This housing joins the roll axis of a robot's wrist to the bend axis that crosses it at right angles; sizes run from that crossing. Behind it, at 372 mm, is the roll reducer's output face, with a 110 mm recess 5 deep and 24 M8 threads on a 174 circle. A 46 mm hollow shaft runs along the roll axis in ball bearings of 90 x 23, 352 to 375 behind, and 80 x 18, 58 to 76 behind. On one side, 56 mm out, sits the bend reducer's case, with a 184 spigot and 18 M8 threads on a 198 circle. On the other, an 80 x 16 bearing and a 7 mm seal must end before a frame that swings past at 70 mm. Bevel gears mesh at the crossing, in oil. The frame ends its swing on two 36 x 44 stop pads, above and below the neck, 140 behind and 55 out, each on two M4 screws 30 apart across the neck. A 6 mm zeroing pin goes 11 deep into the rim of the rear flange, 365 behind and 98 out, 55 degrees from the top toward the bend reducer. Either axis can peak at 3,400 N m. We need 1,500 a year.

The bearings and bevel gears only run well if the two axes stay square under load, so I choose ductile iron: it is stiff, and it expands much like the steel bearing rings. Sand casting with cores gives the hollow neck and the crossing room in one piece.

The neck is cored 84 mm wide, and 72 near the crossing, so the shaft passes with oil round it. Its wall is thinnest, about 8 mm, round the front bearing. Taken there as a 96/80 tube, 3,400 N m of bending gives 76 MPa.

At the rear a 14 mm flange takes the 24 screws, and a 4 mm spigot centres it in the reducer. The side bore is 24 deep, for bearing and seal together, and its face lies at 68 mm, clear of the frame. The bores of each axis are finished in one clamping, which keeps them in line. Two M16 plugs fill and drain the oil.

The model, in CadQuery:

```python
"""Wrist body."""

import math
import cadquery as cq

FOREARM_LENGTH = 1220
LEAD_IN = 0.8


def outline(points):
    """A closed wire through (x, y) or (x, y, corner radius)."""
    corners = []
    for k, point in enumerate(points):
        here, before, after = (cq.Vector(*p[:2]) for p in (point, points[k - 1], points[(k + 1) % len(points)]))
        if len(point) == 2:
            corners.append([here])
            continue
        a, b = (before - here).normalized(), (after - here).normalized()
        half = a.getAngle(b) / 2
        reach, sag = point[2] / math.tan(half), point[2] / math.sin(half) - point[2]
        corners.append([here + a * reach, here + (a + b).normalized() * sag, here + b * reach])
    edges = []
    for corner, following in zip(corners, corners[1:] + corners[:1]):
        if len(corner) == 3:
            edges.append(cq.Edge.makeThreePointArc(*corner))
        if (following[0] - corner[-1]).Length > 1e-6:
            edges.append(cq.Edge.makeLine(corner[-1], following[0]))
    return cq.Wire.assembleEdges(edges)


def turn(points):
    """Revolves an outline of (radius, y) about the y axis."""
    return cq.Workplane("XY").add(outline(points)).toPending().revolve(360, (0, 0), (0, 1))


def eased(rows, count):
    """Rows at even steps of their first size, on curves that never overshoot them."""
    rates = [[(v - u) / (b[0] - a[0]) for u, v in zip(a, b)] for a, b in zip(rows, rows[1:])]
    slopes = [rates[0], *([2 * p * q / (p + q) if p * q > 0 else 0 for p, q in zip(a, b)] for a, b in zip(rates, rates[1:])), rates[-1]]
    out = []
    for i in range(count):
        s = rows[0][0] + (rows[-1][0] - rows[0][0]) * i / (count - 1)
        k = max(j for j in range(len(rows) - 1) if rows[j][0] <= s)
        h = rows[k + 1][0] - rows[k][0]
        t = (s - rows[k][0]) / h
        out.append([(1 + 2 * t) * (1 - t) ** 2 * a + t * (1 - t) ** 2 * h * p + t * t * (3 - 2 * t) * b + t * t * (t - 1) * h * q
                    for a, b, p, q in zip(rows[k], rows[k + 1], slopes[k], slopes[k + 1])])
    return out


PLUG_THREAD = 16
NOTCH_D = 6
NOTCH_LENGTH = 12
NOTCH_PROUD = 1
SPIGOT = 4
PILOT_D = 109.99  # goes into the recess of the A4 reducer
A4_FACE = 848  # A4 is the roll axis, A5 the bend axis; x counts here from a point FOREARM_LENGTH behind their crossing
A4_MARK_ANGLE = 125
NECK_BACK, NECK_FLANGE, NECK_PLATE, NECK_HUB, NECK_SIDE = A4_FACE - FOREARM_LENGTH, 98, 14, 56, -68
NECK_RIM, NECK_RIM_D = 56, 216
NECK_ROWS = [(NECK_BACK + 8, 62, 68, 30), (-290, 57, 64, 26), (-160, 54, 55, 24), (-60, 53, 49, 22), (-10, 50, 47, 22)]  # x, half width, half height, bevel
FRONT_BEARING = 58  # behind the wrist centre
REAR_SEAT = 24
A4_MARK = A4_FACE + NECK_PLATE / 2  # counts from the same point as A4_FACE
A5_PAD_SCREWS = 30
neck_plugs = [
    cq.Plane((NECK_HUB + 2, -8, 0), (0, 1, 0), (1, 0, 0)),
    cq.Plane(cq.Location((-285, 0, 0), (1, 0, 0), 36) * cq.Location((0, 0, 70))),
]

# the arm
sections = []
for x, wide, high, bevel in eased(NECK_ROWS, 8):
    corners = [(wide, bevel - high), (wide, high - bevel), (wide - bevel, high), (bevel - wide, high), (-wide, high - bevel), (-wide, bevel - high), (bevel - wide, -high), (wide - bevel, -high)]
    place = cq.Workplane("YZ", origin=(x, 0, 0)).plane.location
    sections.append(outline([(*corner, 26) for corner in corners]).moved(place))
arm = cq.Workplane(obj=cq.Solid.makeLoft(sections, False))

# the flange on A4, with its spigot
flange = (
    cq.Workplane("XZ")
    .moveTo(NECK_BACK + NECK_PLATE + 12, 0)
    .lineTo(NECK_BACK + NECK_PLATE + 12, 62)
    .lineTo(NECK_BACK + NECK_PLATE, 76)
    .lineTo(NECK_BACK + NECK_PLATE, NECK_FLANGE - 2)
    .tangentArcPoint((-2, 2))
    .lineTo(NECK_BACK, NECK_FLANGE)
    .lineTo(NECK_BACK, PILOT_D / 2)
    .lineTo(NECK_BACK - SPIGOT + LEAD_IN, PILOT_D / 2)
    .lineTo(NECK_BACK - SPIGOT, PILOT_D / 2 - LEAD_IN)
    .lineTo(NECK_BACK - SPIGOT, 0)
    .close()
    .revolve(360, (0, 0), (1, 0))
)

# the hub round A5, with the rim for its reducer
hub = turn([
    (0, NECK_SIDE), (NECK_HUB - 4 * 18 / 22, NECK_SIDE), (NECK_HUB, -50, 30), (NECK_HUB, 30, 6),
    (84, NECK_RIM - 16, 6), (NECK_RIM_D / 2, NECK_RIM - 16, 2), (NECK_RIM_D / 2, NECK_RIM), (0, NECK_RIM),
])

neck = arm.union(flange).union(hub)
for boss in neck_plugs:
    neck = neck.union(cq.Workplane(boss).circle(15).extrude(-10))

pad = (
    cq.Workplane("XY", origin=(-140, 0, 41))
    .placeSketch(
        cq.Sketch().rect(46, 52).vertices().fillet(6),
        cq.Sketch().rect(40, 46).vertices().fillet(6).moved(cq.Location((0, 0, 14))),
    )
    .loft(ruled=True)
)
neck = neck.union(pad).union(pad.rotate((0, 0, 0), (1, 0, 0), 180))

# the room along the arm, with the seats of the front and rear bearings
arm_room = (
    cq.Workplane("XZ")
    .polyline([
        (20, 0), (20, 36), (-26, 36), (-26, 40),
        (-FRONT_BEARING - 28 - 16 / 3, 40), (-FRONT_BEARING - 36, 42),
        (NECK_BACK - SPIGOT + REAR_SEAT, 42), (NECK_BACK - SPIGOT + REAR_SEAT, 45),
        (NECK_BACK - SPIGOT + LEAD_IN, 45), (NECK_BACK - SPIGOT, 45 + LEAD_IN), (NECK_BACK - SPIGOT, 0),
    ])
    .close()
    .revolve(360, (0, 0), (1, 0))
)

# the room through the hub, with the seats of the side bearing and the A5 reducer
side_seat = 79.99 / 2
hub_room = turn([
    (0, NECK_SIDE), (side_seat + LEAD_IN, NECK_SIDE), (side_seat, NECK_SIDE + LEAD_IN), (side_seat, NECK_SIDE + 24),
    (35, NECK_SIDE + 24), (35, -41), (46, -41, 4), (46, 34, 4), (43, 42), (43, NECK_RIM - 5),
    (92, NECK_RIM - 5), (92, NECK_RIM - LEAD_IN), (92 + LEAD_IN, NECK_RIM), (0, NECK_RIM),
])
neck = neck.cut(arm_room).cut(hub_room)

neck_a4_holes = (
    cq.Workplane(cq.Plane((NECK_BACK, 0, 0), (0, 0, 1), (-1, 0, 0)))
    .polarArray(87, 2.5, 360, 24)
    .circle(4.5)
    .extrude(-NECK_PLATE)
)
# none where the arm is in the way
neck_a5_holes = (
    cq.Workplane("XZ", origin=(0, NECK_RIM, 0))
    .polarArray(99, 232.5, 15, 18, fill=False)
    .circle(4.5)
    .extrude(16)
)
neck = neck.cut(neck_a4_holes).cut(neck_a5_holes)

for plug in neck_plugs:
    neck = neck.cut(cq.Workplane(plug).circle(PLUG_THREAD / 2).extrude(-30))

mark = math.radians(A4_MARK_ANGLE)
outward = cq.Vector(0, math.sin(mark), -math.cos(mark))
notch_mouth = cq.Vector(A4_MARK - FOREARM_LENGTH, 0, 0) + outward * (NECK_FLANGE + NOTCH_PROUD)
neck_notch = cq.Workplane(cq.Plane(notch_mouth, (1, 0, 0), outward)).circle(NOTCH_D / 2).extrude(-NOTCH_LENGTH)
neck = neck.cut(neck_notch)

# M4, 12 deep
pad_screws = [(0, A5_PAD_SCREWS / 2), (0, -A5_PAD_SCREWS / 2)]
neck_pad_holes = (
    cq.Workplane("XY", origin=(-140, 0, 55))
    .pushPoints(pad_screws)
    .circle(2)
    .extrude(-12)
    .pushPoints(pad_screws)
    .circle(1.65)
    .extrude(-13.75)
)
neck = neck.cut(neck_pad_holes).cut(neck_pad_holes.rotate((0, 0, 0), (1, 0, 0), 180))

result = neck
```
